- **Job:** intermediate gear in a model servo, turning on a fixed 1.5 mm steel pin directly above the motor. Heights are from its lowest face.
- **Driven by:** 9-tooth pinion, module 0.4, 25° stub teeth, shift +0.2, centres 9 mm, teeth from −0.2 to 1.35 mm; 4:1, 10 N at stall.
- **Drives:** 28-tooth wheel, module 0.5, 25° stub teeth, shift −0.2, centres 9 mm, teeth from 6.8 to 9.8 mm; 3.5:1, 34 N at stall.
- **In the way:** a fixed hood round the pin, 6.4 mm across up to 2.1 mm and 4 mm across up to 4.7 mm. Between 1.4 and 6.8 mm, a gear 7.2 mm across turns 9 mm away.
- **Above:** a fixed boss at 9.9 mm.
- **Below:** the driving gear's own wheel, 15.4 mm across, turns 9 mm away between −1.2 and −0.2 mm.
- **Conditions:** greased, −10 to 50 °C, damp possible.
- **Quantity:** 50,000 a year.

The hood occupies the middle of the gear just where wheel and pinion should join, so a bell reaches over it. The bell is 9.6 mm across and clears the neighbouring 7.2 mm gear by 0.6 mm. Its hollow starts at 7.2 mm, 0.4 mm clear of the hood at that level, and tapers by 3° so that the moulding releases. The wall is 1.2 mm at the foot.

Below is a 36-tooth wheel with a 1.2 mm face; on top is an 8-tooth pinion, 3.2 mm long. The bore runs only through the bell's hub and the pinion, which still gives 4.9 mm of bearing on the pin above the 0.15 mm lead-in.

I mould it in acetal, because nylon would swell in the damp and use up the 0.06 mm of backlash. Three gates sit under the bell's wall and feed it directly, sunk 0.4 mm. The pinion's roots are fully round; their stress at 34 N is estimated at 79 MPa and needs a stall test.

The model, in CadQuery:

```python
"""Second gear, standing on its lowest face. Z_ heights count from the servo's underside, 23.4 mm below that face."""

import math
import cadquery as cq

DRAFT = 0.5
FINE_LEAD_IN, INSIDE_R = 0.15, 0.4
HOBBED = (20, 0.4, 1, (1.75, 1.9), 0.045)
MOULDED = (25, 0.2, 0.92, (1.57, 1.6), 0.06)  # stub teeth, equally strong on pinion and wheel, contact ratio 1.2
STAGE_1 = (0.3, 10, 50, 1.0, HOBBED)  # 2.8 N, 36 MPa
STAGE_2 = (0.4, 9, 36, 1.2, MOULDED)  # 10 N, 73 MPa
STAGE_3 = (0.5, 8, 28, 3.0, MOULDED)  # 34 N, 79 MPa
STAGE_4 = (0.7, 8, 23, 5.1, MOULDED)  # 76 N, 76 MPa
Z_DECK = 22
GEAR_GAP = 0.2
END_PLAY = 0.05
OUTPUT_END_PLAY = 0.1
Z_FIRST = Z_DECK + GEAR_GAP
Z_SECOND = Z_FIRST + STAGE_1[3] + GEAR_GAP
Z_OUTPUT = Z_SECOND + STAGE_2[3] + GEAR_GAP
Z_THIRD_WHEEL = Z_OUTPUT + STAGE_4[3] + GEAR_GAP + OUTPUT_END_PLAY
Z_GEARS_TOP = Z_THIRD_WHEEL + STAGE_3[3]
PIN_D = 1.5
PIN_BOSS_D = 3.6
GEAR_BORE = PIN_D + 0.04
Z_HOOD_TOP = 28.1
BELL_D, BELL_WALL, BELL_DRAFT, Z_BELL_TOP = 9.6, 1.2, 3, Z_THIRD_WHEEL - GEAR_GAP
GATES, GATE_R, DIMPLE_D, DIMPLE_H = 3, 4.2, 1.6, 0.4  # pin gates in a ring, sunk clear of the thrust faces


def lean(height, draft=DRAFT):
    """What a drafted face loses over that height."""
    return height * math.tan(math.radians(draft))


def tip_radius(stage, wheel=True):
    module, pinion_teeth, wheel_teeth, _, (_, shift, addendum, *_) = stage
    return module * (wheel_teeth / 2 + addendum - shift if wheel else pinion_teeth / 2 + addendum + shift)


def polar(radius, angle):
    return radius * math.cos(angle), radius * math.sin(angle)


def teeth(stage, wheel, z=0):
    """Involute outline with a tooth toward +x. Each root is one round that runs into both flanks."""
    module, count = stage[0], stage[1 + wheel]
    pressure_angle, pinion_shift, _, depths, backlash = stage[4]
    shift, alpha = -pinion_shift if wheel else pinion_shift, math.radians(pressure_angle)
    pitch_r, tip_r, step = module * count / 2, tip_radius(stage, wheel), 2 * math.pi / count
    base_r = pitch_r * math.cos(alpha)
    foot_r = tip_r - depths[wheel] * module
    thickness = module * (math.pi / 2 + 2 * shift * math.tan(alpha)) - backlash * wheel

    def roll(radius):
        return math.acos(min(1, base_r / radius))  # inside the base circle the flank is radial

    def half(radius):
        return thickness / (2 * pitch_r) + math.tan(alpha) - alpha - math.tan(roll(radius)) + roll(radius)

    gap = step / 2 - half(foot_r)
    slope = gap + roll(foot_r)
    root_r = foot_r * (math.cos(gap) - math.sin(gap) * (1 - math.sin(slope)) / math.cos(slope))
    # A wheel's flank is one arc, a pinion's two
    flank = [foot_r + (tip_r - foot_r) * part for part in ((0, 0.45, 1) if wheel else (0, 0.1, 0.3, 0.6, 1))]
    outline = cq.Workplane("XY", origin=(0, 0, z)).moveTo(*polar(foot_r, -half(foot_r)))
    for k in range(count):
        at = k * step
        rising, falling = ([polar(r, at + side * half(r)) for r in flank] for side in (-1, 1))
        points = [*rising, polar(tip_r, at), *falling[::-1], polar(root_r, at + step / 2), polar(foot_r, at + step - half(foot_r))]
        for middle in range(1, len(points), 2):
            outline = outline.threePointArc(points[middle], points[middle + 1])
    return outline.close()


def circles(part, z):
    """Its full circles at that height."""
    return part.edges(cq.selectors.BoxSelector((-1, -1, z - 0.01), (1, 1, z + 0.01)))


bell_top, gear_top = Z_BELL_TOP - Z_SECOND, Z_GEARS_TOP - Z_SECOND
hub = Z_HOOD_TOP + END_PLAY - Z_SECOND
inside = bell_top - BELL_WALL

# A bell over the deck's hood joins wheel and pinion
bell = (
    cq.Workplane("XZ")
    .polyline([(0, 0), (BELL_D / 2, 0), (BELL_D / 2 - lean(bell_top), bell_top), (0, bell_top)])
    .close()
    .revolve()
)
gear = teeth(STAGE_2, wheel=True).extrude(STAGE_2[3]).union(bell)
gear = gear.faces(">Z").edges().fillet(BELL_WALL)
gear = circles(gear, STAGE_2[3]).fillet(INSIDE_R)

# The hollow leaves the pin boss standing in its middle
inside_r = BELL_D / 2 - BELL_WALL
hollow = (
    cq.Workplane("XZ")
    .polyline([
        (0, 0),
        (inside_r, 0),
        (inside_r - lean(inside, BELL_DRAFT), inside),
        (PIN_BOSS_D / 2, inside),
        (PIN_BOSS_D / 2 - lean(inside - hub), hub),
        (0, hub),
    ])
    .close()
    .revolve()
)
gear = gear.cut(hollow)
gear = circles(gear, inside).fillet(INSIDE_R)

gear = gear.union(teeth(STAGE_3, wheel=False, z=bell_top).extrude(gear_top - bell_top))

# In the underside: what is left of a gate stays below the face. The first gate is toward -x
dimple = cq.Solid.makeCone(DIMPLE_D / 2, DIMPLE_D / 2 - DIMPLE_H, DIMPLE_H)
dimples = cq.Workplane("XY").polarArray(GATE_R, 180, 360, GATES).eachpoint(lambda spot: dimple.moved(spot))
gear = gear.cut(dimples)

# Bore with its lead-in
bore = (
    cq.Workplane("XZ")
    .polyline([
        (0, hub),
        (GEAR_BORE / 2 + FINE_LEAD_IN, hub),
        (GEAR_BORE / 2, hub + FINE_LEAD_IN),
        (GEAR_BORE / 2, gear_top),
        (0, gear_top),
    ])
    .close()
    .revolve()
)
result = gear.cut(bore)
```
